A reducer the size of a thumb joint starts with a steel pinion on the motor, and this is the wheel it drives. The wheel is fixed on the next pinion and turns with it.

- Motor pinion: 8 teeth, module 0.3, 20 degrees, profile shift +0.55; centres 6.0 mm apart; ratio 4 to 1.
- Next pinion: steel, 8 teeth, turned down to 2.54 mm across the tips over the wheel's length, with a shoulder of full teeth below.
- Height, from that shoulder: another wheel turns 0.3 mm below it and the housing is 1.2 mm above it. The shaft floats by 0.1 mm either way.
- Room for the rim: 10.1 mm diameter.
- Torque from the motor: 7 mN m at stall. Wheel speed up to 8,400 rpm, greased.
- It should run quietly: the hand has sixteen of these, 1,600 a year.

The fastest mesh makes the noise and carries the least, 7 / 1.2 = 5.8 N at stall. That suits brass against a steel pinion. C360 also cuts cleanly, which matters with teeth this small.

The ratio gives 32 teeth. The pinion is shifted out by 0.55, so the wheel is shifted in by the same amount and the centres stay at 6.0 mm. The tip diameter comes to 9.87 mm, inside the 10.1 mm room.

The thickness is 1.0 mm. Seated on the shoulder, the wheel keeps 0.3 mm to the one below and 0.2 mm to the housing, and 0.1 mm of float uses up neither.

I need no key. The bore is 2.5 mm and the turned-down teeth measure 2.54, so they bite into the softer brass like a knurl. They have to pass on 28 mN m, or 22 N at that radius. The wheel stays a plain disc: blanks are turned and bored, then hobbed in a stack.

CAD program (build123d, mm):

```python
"""First wheel. The next pinion's shoulder, on which it sits, is at z = 7.8; z points up."""

import math
from functools import cache
from build123d import *

MODULE, SHIFT, TOPPING, BACKLASH = 0.3, 0.55, 0.15, 0.015
WHEEL_BORES = {1: 3, 2: 2.5, 3: 2.5}
STAGES = ((41, 9), (36, 8), (36, 8), (32, 8))  # teeth of the wheel and of its pinion
WHEEL_Z = ((2.7, 6), (0.6, 2.4), (6.4, 7.5), (7.8, 8.8))


def discs(d, *centres):
    with BuildSketch() as sketch:
        with Locations(*(centres or [(0, 0)])):
            Circle(d / 2)
    return sketch.sketch


def pad(sketch, z0, z1, mode=Mode.ADD, plane=Plane.XY):
    """The arguments of an extrusion between two heights."""
    return dict(to_extrude=plane.offset(z0) * sketch, amount=z1 - z0, dir=plane.z_dir, mode=mode)


def pocket(sketch, z0, z1, plane=Plane.XY):
    return pad(sketch, z0, z1, Mode.SUBTRACT, plane)


def shift_of(teeth):
    """Pinions are shifted out until they are free of undercut, wheels in."""
    return SHIFT if teeth < 17 else -SHIFT


def tip_diameter(teeth):
    """Pinions are topped, to keep a land on their teeth."""
    return MODULE * (teeth + 2 + 2 * shift_of(teeth) - 2 * TOPPING * (shift_of(teeth) > 0))


@cache
def gear_outline(teeth):
    """Involute teeth of 20 degrees, one centred on +x."""
    pressure = math.radians(20)
    base, tip = MODULE * teeth / 2 * math.cos(pressure), tip_diameter(teeth) / 2
    root = MODULE * (teeth / 2 + shift_of(teeth) - 1.25)
    start = max(base, root)
    at_pitch = (math.pi / 2 + 2 * shift_of(teeth) * math.tan(pressure) - BACKLASH / MODULE) / teeth

    def flank(side, r):
        roll = math.acos(base / max(r, base))
        turn = side * (at_pitch + math.tan(pressure) - pressure - math.tan(roll) + roll)
        return r * math.cos(turn), r * math.sin(turn)

    with BuildSketch() as tooth:
        with BuildLine():
            for side in (-1, 1):
                ThreePointArc(*[flank(side, r) for r in (start, (start + tip) / 2, tip)])
            Line(flank(-1, tip), flank(1, tip))
            Polyline(flank(-1, start), flank(-1, root - MODULE), flank(1, root - MODULE), flank(1, start))
        make_face()
    with BuildSketch() as sketch:
        Circle(root)
        with PolarLocations(0, teeth):
            add(tooth.sketch)
    return sketch.sketch


stage = 3

with BuildPart() as gear:
    extrude(**pad(gear_outline(STAGES[stage][0]), *WHEEL_Z[stage]))
    extrude(**pocket(discs(WHEEL_BORES[stage]), *WHEEL_Z[stage]))

result = gear.part
```
